We need an insulating sheet for the broad faces of prismatic battery cells. Eight cells stand side by side in a row, each 64 mm thick, 280 high and 82 deep, in aluminium cans with only a thin film on them. Nine sheets go between them and at both ends, where earthed steel is next.

Neighbouring cans differ by up to 10.8 V. Against the steel it can be 57.6 V.

Each sheet shares its gap with a foam pad of 78 x 272, squeezed to 1.7 mm. The whole row may take 532 mm. Aged cells swell and press with up to 8 kN.

Sheet and cells stand on the same flat liner. Above a nominal cell there is 1.7 mm free, because cells vary in height. Foam strips press on the cells' front faces, so nothing may stand out there.

Indoors, ten years. We need 36,000 a year.

Row length decides the thickness. Eight cells take 512 mm and nine squeezed pads 15.3, which leaves 4.7 mm of the 532 for nine sheets. At 0.5 mm they use 4.5.

I use G10, glass cloth in epoxy, punched from flat sheet with a blanking die. A laser would char the epoxy at the edge, and char can conduct. The film on a can may chafe through over ten years; a glass-reinforced sheet stays as a second barrier. The swelling force is no problem for it: 8,000 N over the pad's 78 x 272 mm is 0.38 MPa.

The sheet is 281 mm high. Standing on the liner, it reaches 1 mm above a nominal cell, so it still covers one that is 1 mm taller, and keeps 0.7 mm free overhead. Its width equals the cell's depth, 82 mm: the whole face is covered, and no edge stands out under the foam strips in front. The corners have a 2 mm radius.

The part in FreeCAD (millimetres):

```python
"""Separator."""

import FreeCAD as App
import Part
from FreeCAD import Vector

CELL_L = 280
CELL_H = 82
SEPARATOR_T = 0.5
SEPARATOR_OVER = 1  # it stands on the shelf's liner, and covers the tallest cell
length = CELL_H
width = CELL_L + SEPARATOR_OVER
t = SEPARATOR_T
corner = 2

blank = Part.makeBox(length, width, t, Vector(-length / 2, -width / 2, 0))
upright = [e for e in blank.Edges if abs(e.CenterOfMass.z - t / 2) < 0.01]
blank = blank.makeFillet(corner, upright)

result = blank
Part.show(result)
```
